Cover for the wearer's side of an exoskeleton's spine, from the waist cover up to the shoulders. One per suit, so 100 a year.

Datum: the metal spine's front face, its centre line, and the joint with the waist cover at height 0.

- The rear cover meets this one 14 mm behind the datum face, and the two outlines must match. Half-widths: 79 mm at height 0, about 48 from 200 to 270, and 92 from 322 to the top at 352.
- M4 threads in the spine at 30 mm to each side: heights 25, 264 and 292. The upper four also clamp a 5 mm back pad against our cover. The pad reaches 100 mm to each side and 4 mm above our top edge, and a 10 mm cushion covers its clamp and the screw heads.
- The spine is 28 mm deep. It reaches 39 mm to each side at height 0, and at most 36 from height 16 up.

The wearer leans on it all day. No sharp edges, please, and no screw heads that he can feel.

A hundred large covers a year don't pay for a mould. This one is printed in ABS and painted.

It is a shallow tray with 2.5 mm walls, open at the back and toward the waist cover. Its face lies 6 mm ahead of the spine and its rim ends 0.4 mm short of the rear cover, so that paint and print errors don't force the two apart. The front edges down both sides are rounded with 14 mm, which a back can lean on; the top edge is square and needs the pad over it.

At each of the six screws a solid post, 13 mm across, fills the 6 mm between face and spine. The pad's screws can then be pulled tight without denting the skin.

The two lower screws hold the cover alone. They are countersunk, and their heads lie flush. The upper four have plain 4.5 mm holes, since their heads sit out on the pad's clamp.

The model, in CadQuery:

```python
"""Spine liner. The datum face is y = 122 and height 0 is z = 1200; the wearer is toward -y. The white shell is the rear cover."""

import cadquery as cq

CLEAR = {3: 3.4, 4: 4.5, 5: 5.5, 6: 6.6, 8: 9}
SINK = {3: 6.8, 4: 9.1, 5: 11.3}  # mouths of countersinks
WALL = 2.5


def both(v):
    return (-v, v)


FRONT_Y, PART_Y = 116, 136  # liner's face, parting
PART_GAP = 0.4  # between liner and shell
SEAM_X = 130
SEAM_Z = 1200
YOKE_Z, TOP_Z, EDGE_R = 1030, 1552, 14
BACK_OUTLINE = [(150, YOKE_Z), (150, 1169), (77, 1180, 55), (49, 1400, 300), (47, 1472, 30), (92, 1510, 25), (92, TOP_Z)]
SPINE_Y = 122
RAIL_X = 30
PAD_PLATE_Z = 1478
HARNESS_ROWS = both(14)
PAD_SCREWS = [(x, PAD_PLATE_Z + row) for x in both(RAIL_X) for row in HARNESS_ROWS]
LINER_LOW = [(x, 1225) for x in both(RAIL_X)]


def outline(*points):
    """A polygon; a third number rounds that corner."""
    sketch = cq.Sketch().polygon([p[:2] for p in points + points[:1]])
    for x, y, radius in (p for p in points if len(p) > 2):
        corner = cq.selectors.NearestToPointSelector((x, y, 0))
        sketch = sketch.reset().vertices(corner).fillet(radius)
    return sketch.reset()


def mirrored(half):
    """The outline that is symmetric about its second axis."""
    return outline(*half, *[(-p[0], *p[1:]) for p in half[::-1]])


def round_flanks(body, radius):
    """Rounds the front edges along both flanks; the top edge stays sharp."""
    return (
        body.faces("<Y")
        .edges()
        .filter(lambda e: 1150 < e.Center().z < TOP_Z - 5)
        .fillet(radius)
    )


depth = PART_Y - PART_GAP - FRONT_Y
block = (
    cq.Workplane("XZ", origin=(0, FRONT_Y, 0))
    .placeSketch(mirrored(BACK_OUTLINE))
    .extrude(-depth)
)
room = (
    block.faces("<Y")
    .wires()
    .toPending()
    .offset2D(-WALL)
    .extrude(-depth, combine=False)
    .translate((0, WALL, 0))
)

# the bosses stand on the frame
bosses = (
    cq.Workplane("XZ", origin=(0, SPINE_Y, 0))
    .pushPoints(PAD_SCREWS + LINER_LOW)
    .circle(13 / 2)
    .extrude(100)
)
room = round_flanks(room, EDGE_R - WALL).cut(bosses)

section = cq.Workplane("XY", origin=(0, FRONT_Y, SEAM_Z)).box(
    2 * SEAM_X, 100, TOP_Z + 1 - SEAM_Z, centered=(True, True, False)
)
liner = round_flanks(block, EDGE_R).cut(room).intersect(section)

front = cq.Workplane("XZ", origin=(0, FRONT_Y, 0))
liner = liner.copyWorkplane(front).pushPoints(PAD_SCREWS).hole(CLEAR[4], 10)
liner = liner.copyWorkplane(front).pushPoints(LINER_LOW).cskHole(CLEAR[4], SINK[4], 90, 10)

result = liner
```
